- Two of these hold a 34 g sensor box on a smooth rack panel or UPS cover. No drilling, and the box must come off by hand and go back on.
- Box underside: flat over 56 × 31 mm but for air slots that nick its rear and right edges, with a keyhole 7.1 mm wide in the middle that must stay free. Each pad gets a seat sunk 0.5 mm, with a 4.7 mm screw well in it that may be covered.
- Load: someone pushes a plug in with 30 N, parallel to the panel and along the underside's short side, 14.8 mm above the underside. The two pads share it equally.
- Air from 0 to 70 °C.
- 40,000 a year.

The box has to come off and go back on, which rules out plain double-sided tape. I use hook-and-loop fabric tape with adhesive on both outer faces. The two halves are mated on the roll and cut together on a steel-rule die, so they always match.

The plug's push tips the box, so length along the push matters most. Each pad is 30 mm that way and 22 mm across, which leaves the keyhole free. Mated, it is 2 mm thick and stands 1.5 mm out of its seat, so the lever is 16.3 mm. Each pad takes 15 × 16.3 = 245 N mm, and the peak pull is 245 / (22 × 30² / 6) = 0.074 MPa. That is close to what I expect such tape to hold, so it needs a test, also at 70 °C. The corners are rounded to 2 mm so that they don't start to peel.

The part in CadQuery (millimetres):

```python
"""Mounting pad. Both halves of the fastener: the hook half sticks to the case, the loop half to the rack. Cut mated, and drawn as one"""

import cadquery as cq

PAD_SIZE = (22, 30)
PAD_T = 2
STICKER_R = 2
size = PAD_SIZE
thickness = PAD_T

result = (
    cq.Workplane("XY")
    .rect(*size)
    .extrude(thickness)
    .edges("|Z")
    .fillet(STICKER_R)
)
```
